We need the front half of the robot's head. Datum: the neck's axis at chin height; y is forward, z up.

The rear half meets it on the plane y = 10, where the head is 113 mm wide; the head is 158 mm high. Four 2.9 mm tapping screws come from the rear half at x = ±46, z = 52 and 122, and reach 6.5 mm into your part. The head's metal plate, 27 mm wide at the neck, fills y = 10 to 15 and leaves through the bottom.

A stereo camera, 76 x 25 mm, looks out at z = 85, its lenses ending up to 64 mm forward. In front of it a tinted visor is bonded in: 97 mm wide, straight top edge at z = 95, ends down to z = 78, curved lower edge down to z = 66 in the middle.

The robot falls on its face now and then, indoors. 100 a year.

A hundred faces a year don't pay for a mould, so this is printed in PA12, which is tough. How it stands up to falls is to be tested.

It is a rounded shell with a 2.2 mm wall. The front reaches 65 mm forward, just past the lens tips, so the visor's face and the lenses end together. For a robot that falls on its face this alone is too close: the foremost lens stands only 0.8 mm behind that front, and a 2.2 mm wall of PA12 gives more than that in a fall. So one rib crosses the brow and another runs under the visor, each 7 mm high. They stand 4 mm proud in the middle, which leaves the foremost lens 4.8 mm behind them, and run out toward the sides. The brow's rib begins 12 mm above the lenses' middle, out of their view up to 60 degrees.

Four posts of 9 mm stand behind the front wall, with 2.3 mm holes in which the tapping screws cut their own thread. All the heads are at the back, and the face stays unbroken.

The visor's opening follows its outline. The top edges meet for bonding; the sides have 0.25 mm of play and the bottom 0.5 mm, which takes up the spread of two printed parts. With only the glue on its 2.2 mm top edge to hold it, a fall could push the visor in toward the camera. So a ledge stands behind it, 2 mm thick and reaching 3 mm in behind the visor's edge, to which the visor is bonded as well; 0.25 mm between them is for the glue. The ledge runs all round except from x = 30 to 42 on each side, above and below, where the camera's front corners stand less than 2 mm behind the visor. A notch in the chin, 28 mm wide, lets the head plate through with 0.5 mm to spare on each side.

The part in FreeCAD (millimetres):

```python
"""Face shell. The origin is the neck's axis at chin height and z is up, but the face looks toward -y: the brief's y = 10 is y = -10 here."""

import math
import FreeCAD as App
import Part
from FreeCAD import Vector

NECK_W = 27
NECK_D = 20
HEAD_PLATE_T = 5
VISOR_HALF, VISOR_TOP, VISOR_CORNER, VISOR_LOW = 48.5, 95, 78, 66
WALL = 2.2
GLUE_GAP = 0.25
POST_D = 9
TIE_SEAT = 3
RIBS, RIB_PROUD = [(57, 64), (97, 104)], 4  # z, under and over the visor; they take a fall before the lenses do
LEDGE_T, LEDGE_IN, LEDGE_GAP = 2, 3, (30, 42)  # behind the visor; the gap, in x, is for the camera's front corners
HEAD_ROWS = [(0, -18, 18, -27, 19, 2.6), (4, -27, 27, -36, 27, 2.6), (10, -35, 35, -44, 36, 2.6), (18, -42, 42, -51, 45, 2.6), (28, -49, 49, -57, 54, 2.6),
             (40, -55.5, 55.5, -62, 61, 2.6), (55, -56.5, 56.5, -65, 65, 2.6), (110, -56.5, 56.5, -65, 65, 2.6), (130, -56, 56, -62, 63, 2.6),
             (141, -52, 52, -57, 58, 2.6), (148, -47, 47, -51, 52, 2.6), (153, -41, 41, -44, 45, 2.6), (156, -35, 35, -37, 38, 2.6), (158, -26, 26, -27, 28, 2.6)]
Y = Vector(0, 1, 0)

HEAD_TIES = [Vector(x, TIE_SEAT - NECK_D / 2, z) for x in (-46, 46) for z in (52, 122)]


def holes(spots, d, depth, start=0):
    return [Part.makeCylinder(d / 2, depth, s - Y * start, Vector(0, -1, 0)) for s in spots]


def block(xs, ys, zs):
    return Part.makeBox(abs(xs[1] - xs[0]), abs(ys[1] - ys[0]), abs(zs[1] - zs[0]), Vector(min(xs), min(ys), min(zs)))


def span(size, middle=0):
    return middle - size / 2, middle + size / 2


def even(rows, step):
    """Rows at even steps, on curves that pass through the given ones and never overshoot them."""
    steps = [math.hypot(b[0] - a[0], max(abs(v - u) for u, v in zip(a[1:5], b[1:5]))) for a, b in zip(rows, rows[1:])]
    rates = [[(v - u) / h for u, v in zip(a, b)] for a, b, h in zip(rows, rows[1:], steps)]
    slopes = [rates[0], *([2 * p * q / (p + q) if p * q > 0 else 0 for p, q in zip(a, b)] for a, b in zip(rates, rates[1:])), rates[-1]]
    out, count = [], min(max(round(sum(steps) / step), 8), 36)
    for i in range(count):
        s, k = i * sum(steps) / (count - 1), 0
        while k < len(steps) - 1 and s > steps[k]:
            s, k = s - steps[k], k + 1
        t, h = s / steps[k], steps[k]
        out.append([(1 + 2 * t) * (1 - t) ** 2 * a + t * (1 - t) ** 2 * h * p + t * t * (3 - 2 * t) * b + t * t * (t - 1) * h * q
                    for a, b, p, q in zip(rows[k], rows[k + 1], slopes[k], slopes[k + 1])])
    return out


def oval(z, x0, x1, y0, y1, n):
    """A closed section that is widest at y = 0."""
    def quarter(depth):
        fine = [Vector((x1 - x0) / 2 * math.sin(t) ** (2 / n), depth * abs(math.cos(t)) ** (2 / n), 0) for t in (k * math.pi / 400 for k in range(201))]
        run = [0]
        for a, b in zip(fine, fine[1:]):
            run.append(run[-1] + (b - a).Length)
        marks = [(sum(r <= run[-1] * k / 7 for r in run) - 1, run[-1] * k / 7) for k in range(7)]
        return [fine[i] + (fine[i + 1] - fine[i]) * ((s - run[i]) / (run[i + 1] - run[i])) for i, s in marks]

    half = [*quarter(y1), Vector((x1 - x0) / 2, 0, 0), *reversed(quarter(y0))]
    points = [Vector((x0 + x1) / 2 + s * p.x, p.y, z) for s, run in ((-1, half), (1, half[-2:0:-1])) for p in run]
    curve = Part.BSplineCurve()
    curve.interpolate(Points=points[2:] + points[:2], PeriodicFlag=True, Parameters=[float(k) for k in range(len(points) + 1)])
    return Part.Wire([curve.toShape()])


def inner_rows(rows, low, high):
    """The room inside a skin. It ends `low` above its bottom and `high` under its top; less than 0 leaves that end open."""
    fine, inside = even(rows, 4), []
    for k, r in enumerate(fine):
        a, b = fine[max(k - 1, 0)], fine[min(k + 1, len(fine) - 1)]
        inside.append([r[0], *(r[i] + WALL * math.hypot(1, (b[i] - a[i]) / (b[0] - a[0])) * (1 if i % 2 else -1) for i in range(1, 5)), r[5]])

    def row_at(z):
        k = min(max(sum(r[0] <= z for r in inside), 1), len(inside) - 1)
        a, b = inside[k - 1], inside[k]
        return [u + (v - u) * (z - a[0]) / (b[0] - a[0]) for u, v in zip(a, b)]

    z0, z1 = rows[0][0] + low, rows[-1][0] - high
    return [row_at(z0), *(r for r in inside if z0 + 1 < r[0] < z1 - 1), row_at(z1)]


def loft(sections):
    return Part.makeLoft(sections, True, False, False, 8)


def skin(rows, step=8):
    return loft([oval(*r) for r in even(rows, step)])


def visor_prism(grow=0):
    """The visor is bonded against the top of its opening, and has play on the other three sides."""
    half, corner = VISOR_HALF + grow, VISOR_CORNER - 2 * grow
    left, right = Vector(-half, -20, corner), Vector(half, -20, corner)
    sides = Part.makePolygon([left, Vector(-half, -20, VISOR_TOP), Vector(half, -20, VISOR_TOP), right])
    bottom = Part.Arc(right, Vector(0, -20, VISOR_LOW - 2 * grow), left).toShape()
    return Part.Face(Part.Wire([*sides.Edges, bottom])).extrude(Vector(0, -60, 0))


def head_slice(zs, front, sides):
    """The head's section at the visor, which stays the same from z = 55 to 110, with its front and its sides moved outward."""
    _, x0, x1, y0, y1, n = HEAD_ROWS[6]
    return loft([oval(z, x0 - sides, x1 + sides, y0 - front, y1 + sides, n) for z in zs])


def visor_ledge():
    """It begins inside the wall, and the visor's recess is cut into it afterwards."""
    deep = WALL + GLUE_GAP + LEDGE_T
    ledge = head_slice((VISOR_LOW - 4, VISOR_TOP + 3), -1, -1)
    ledge = ledge.cut(block(span(400), (-30, 100), span(900)))
    ledge = ledge.cut(head_slice((0, 200), -deep, -deep))
    window = visor_prism(-LEDGE_IN / 2).common(block(span(2 * (VISOR_HALF - LEDGE_IN)), (-90, -10), (0, VISOR_TOP - LEDGE_IN)))
    ledge = ledge.cut(window)
    for s in (1, -1):
        ledge = ledge.cut(block((s * LEDGE_GAP[0], s * LEDGE_GAP[1]), (-80, -20), (0, 200)))
    return ledge


def visor_recess():
    """Through the wall, and as far as the ledge's face."""
    deep = WALL + GLUE_GAP
    return visor_prism(GLUE_GAP).cut(head_slice((0, 200), -deep, -deep))


def face_shell():
    """The front half of the head's shell."""
    shell = skin(HEAD_ROWS)
    for zs in RIBS:
        shell = shell.fuse(head_slice(zs, RIB_PROUD, -2))  # narrower than the head, so that the ribs run out into its sides
    room = skin(inner_rows(HEAD_ROWS, WALL, WALL))
    shell = shell.cut(room.cut(holes(HEAD_TIES, POST_D, 200, -100)))
    shell = shell.cut(block(span(NECK_W + 1), (-NECK_D / 2 - HEAD_PLATE_T - 0.5, NECK_D / 2 + 0.5), (-1, 6)))
    shell = shell.cut(block(span(400), (-NECK_D / 2, 200 - NECK_D / 2), span(900)))
    return shell.cut(holes(HEAD_TIES, 2.3, 11))


result = face_shell().fuse(visor_ledge()).cut(visor_recess()).removeSplitter()
Part.show(result)
```
